This is the outer panel of a tall steel door on a container substation, 120 a year. It closes a welded frame with a clear opening of 1,246 × 2,017, flush with the frame's face. The inner liner lies 50 behind that face, with soft wool between.

Measure from the panel's middle, seen from outside, x to the right and z up. Everything is held by 6 mm rivets and needs flat ground:

- Two rod guides, feet 96 × 70, centred at x = 123 and 552, z = 0: rivets 36 to either side, and a 7.5 mm peg in the middle.
- Two handle cradles, 46 wide, from z = −472 to −347: rivets at x = −27 and 402, z = −450 and −370.
- A sign plate from z = 595 to 1,005: rivets at z = 988 (x = 0, ±296, ±592), z = 645 (x = ±592) and z = 612 (x = 0).

People lean on the door, and wind shakes it. It stands outdoors for years.

A flat sheet of this size would drum and give under a shoulder. The panel is 2 mm DC01 with four recesses pressed straight across its width, each 254 high and 36 deep with 45° sides. They raise the section's depth from 2 to 38 in the direction that spans the frame, and still leave 12 for the wool in front of the liner.

All four recesses are alike and stand at a pitch of 502, so one plain press tool can make them all in a laser-cut blank. Their places follow from the fittings. Flats remain, less about 4 at each bend, from z = −570 to −322 for the cradles, −68 to 180 for the guides, and 434 to 682 and above 936 for the sign's rivets. The top recess hides behind the sign.

Rivet holes are 6.5, which leaves room for primer and paint round a 6 mm rivet. The two peg holes are 8. The panel is welded into its frame bare. The two are then primed together, inside and out, before wool and liner close the back, and the panel is painted with the leaf.

The model, in build123d:

```python
"""LV skin left."""

from build123d import *

RIGHT = (1, 0, 0)
BACK = (0, 1, 0)
UP = (0, 0, 1)
CUT = Mode.SUBTRACT


def row(count, pitch, middle=0):
    return [middle + (i - (count - 1) / 2) * pitch for i in range(count)]


def span(size, middle=0):
    return (middle - size / 2, middle + size / 2)


LENGTH, WIDTH, HEIGHT = 6058, 2438, 2591  # ISO 668, 20 ft
TIMBER_H = 100
BASE_H, RAIL, INSET = 140, 100, 8  # the end frames stand INSET inside the corners
CORNER_H = 118
FLOOR = TIMBER_H + BASE_H
HEAD = TIMBER_H + HEIGHT - CORNER_H  # underside of the top frame
OPENING_H = HEAD - FLOOR
CORNER_POST_D = 200
POST_W = 120
END_X = INSET + RAIL  # inner face of the end frames
BAY_X, BAY_W = 2035, 1750
POST_XS = row(2, BAY_W + POST_W, BAY_X)
LV_FROM = POST_XS[1] + POST_W / 2
LV_W = LENGTH - END_X - LV_FROM
END_W = WIDTH - 2 * CORNER_POST_D
SKIN = 2
DOOR_GAP = 8
SEAM_GAP = 12
LEAF_H = OPENING_H - 2 * DOOR_GAP
STILE, BAY_STILE, LEAF_RAIL = 100, 80, 150
PANEL_H = LEAF_H - 2 * LEAF_RAIL
OPENINGS = {"Bay": BAY_W, "LV": LV_W, "MV": END_W}
LEAF_W = {kind: (wide - SEAM_GAP) / 2 - DOOR_GAP for kind, wide in OPENINGS.items()}
PANEL_W = {kind: wide - 2 * (BAY_STILE if kind == "Bay" else STILE) for kind, wide in LEAF_W.items()}
RECESS_H, RECESS_D, RECESS_ZS = 254, 36, row(4, 502, 56)
ROD_XS = (177, 606)
STRAP_RIVETS = 72
PEG_HOLE = 8
PAINTED_HOLE = 6.5
HANDLE_ZS = {"Bay": -170, "LV": -450, "MV": -450}
RETAINER_X = 150
CATCH_Z = 80
SIGN_Z = 800
SIGN_RIVETS = [(x, SIGN_Z + 188) for x in row(5, 296)] + [(x, SIGN_Z - 155) for x in row(2, 1184)] + [(0, SIGN_Z - 188)]


def outline(points):
    """A sketch through corners (u, v) or (u, v, radius)."""
    with BuildSketch() as sketch:
        Polygon(*[p[:2] for p in points], align=None)
        for radius in sorted({p[2] for p in points if len(p) > 2}):
            corners = [Vector(p[:2]) for p in points if p[2:] == (radius,)]
            fillet([v for v in sketch.vertices() if any((Vector(v) - c).length < 1e-4 for c in corners)], radius)
    return sketch.sketch


def folded(line, thick, radius=None):
    """The section of a folded sheet along its middle line; a corner's third figure is its own inside radius."""
    ways = [(Vector(b[:2]) - Vector(a[:2])).normalized() for a, b in zip(line, line[1:])]
    faces = {-1: [], 1: []}
    for i, point in enumerate(line):
        before, after = ways[max(i - 1, 0)], ways[min(i, len(ways) - 1)]
        mitre = Vector(-before.Y - after.Y, before.X + after.X) * (thick / 2 / (1 + before.dot(after)))
        inside = point[2] if len(point) > 2 else radius or thick
        for side, corners in faces.items():
            at, turn = Vector(point[:2]) + mitre * side, before.cross(after).Z * side
            corners.append((at.X, at.Y) if abs(turn) < 1e-9 else (at.X, at.Y, inside + thick * (turn < 0)))
    return outline(faces[-1] + faces[1][::-1])


def along(axis, sketch, start, end, mode=Mode.ADD):
    """Extrudes a sketch along "x" (drawn in y, z), "y" (in x, z) or "z" (in x, y)."""
    plane, way = {"x": (Plane.YZ, RIGHT), "y": (Plane.XZ, BACK), "z": (Plane.XY, UP)}[axis]
    extrude(Pos(Vector(way) * min(start, end)) * (plane * sketch), abs(end - start), dir=way, mode=mode)


def bosses(d, places, way, length, mode=Mode.ADD):
    with Locations([facing(p, way) for p in places]):
        Cylinder(d / 2, length, align=(Align.CENTER, Align.CENTER, Align.MIN), mode=mode)


def holes(d, places, way, depth):
    bosses(d, places, way, depth, CUT)


def facing(at, way):
    """The place at a point, with its z axis along a way."""
    return Plane(origin=at, z_dir=way).location


def rod_xs(kind):
    return ROD_XS if kind == "LV" else ROD_XS[:1]


def leaf_middle(kind):
    return (SEAM_GAP + LEAF_W[kind]) / 2


def strap_holes(x, zs):
    """(diameter, x, z) of a strap's rivet holes, and of the hole for its saddle's peg."""
    return [(PAINTED_HOLE, u, z) for u in row(2, STRAP_RIVETS, x) for z in zs] + [(PEG_HOLE, x, 0)]


def skin_holes(kind, side):
    """Holes in a leaf's skin for the middle guides, the handle retainers and the sign plate."""
    found = [(PAINTED_HOLE, x, z) for x, z in SIGN_RIVETS if kind == "LV"]
    for x in rod_xs(kind):
        found += strap_holes(side * (x - leaf_middle(kind)), [0])
        found += [(PAINTED_HOLE, side * (x + RETAINER_X - leaf_middle(kind)), HANDLE_ZS[kind] + z) for z in (0, CATCH_Z)]
    return found


def ribbed_panel(kind):
    face, floor = SKIN / 2, RECESS_D + SKIN / 2
    recess = [(face, -RECESS_H / 2), (floor, RECESS_D - RECESS_H / 2), (floor, RECESS_H / 2 - RECESS_D), (face, RECESS_H / 2)]
    with BuildPart() as p:
        line = [(face, -PANEL_H / 2), *[(y, z + v) for z in RECESS_ZS for y, v in recess], (face, PANEL_H / 2)]
        along("x", folded(line, SKIN, 4 * SKIN), *span(PANEL_W[kind]))
    return p.part


kind = "LV"
side = -1

with BuildPart() as p:
    add(ribbed_panel(kind))
    for d, x, z in skin_holes(kind, side):
        holes(d, [(x, 0, z)], BACK, SKIN)

result = p.part
```
